We need the bearing point for a tilting fan duct on a tracked robot's hull, 24 a year. On each side a 30 mm pin carries the duct. Take the inboard face of the hull's top rail as datum. The rail is a welded steel box section 30 mm wide, 60 high and 5 in the wall, with a 44.4 mm cross hole for your part. The duct's ear pulls on the pin 15 mm inboard of the datum with up to 10 kN, in any direction across the pin. Nothing may stand inboard of the datum. Outboard there is free room to 80 mm, and with the side cover off there is room to draw the whole pin. The pin goes in from outboard, must neither turn nor creep out, and must come out again for service. Both sides have to line up across 800 mm of welded hull.

The pin is loaded outside its support, so length matters. In a boss only as long as the rail is wide, 30 mm, the edge pressure would be about 78 MPa. At 60 mm it falls to about 31, so the boss runs 30 mm out beyond the rail.

It is turned from S355, which welds readily to the rail, with a 44 mm outside to enter the 44.4 hole. That leaves 7 mm of wall round the pin. A 9 mm cross hole, 48 mm from the datum and so clear of the rail, takes a screw into the pin that stops it turning and creeping.

Welding pulls the two sides out of line. The boss is therefore turned with a smaller bore, and both are reamed to 30 together afterwards. The mouths are opened to 31 mm to lead the pin in.

The part in CadQuery (millimetres):

```python
"""Hinge boss. Holds the tilt pin in the top rail; both bosses are reamed in line after welding. The bore is drawn as reamed, and is turned smaller. A cross screw keeps the pin"""

import cadquery as cq

HINGE_PIN = 30

bore = HINGE_PIN

mouth = HINGE_PIN + 1
lead = (mouth - bore) / 2

boss = (
    cq.Workplane("XY")
    .circle(44 / 2)
    .extrude(60)
    .edges("%CIRCLE")
    .chamfer(1)
    .faces(">Z")
    .workplane(origin=(0, 0, 60))
    .hole(bore)
    .edges("%CIRCLE")
    .edges(cq.selectors.RadiusNthSelector(0))
    .chamfer(lead)
)
boss = boss.cut(cq.Workplane("YZ", origin=(0, 0, 48)).circle(9 / 2).extrude(30))

result = boss
```
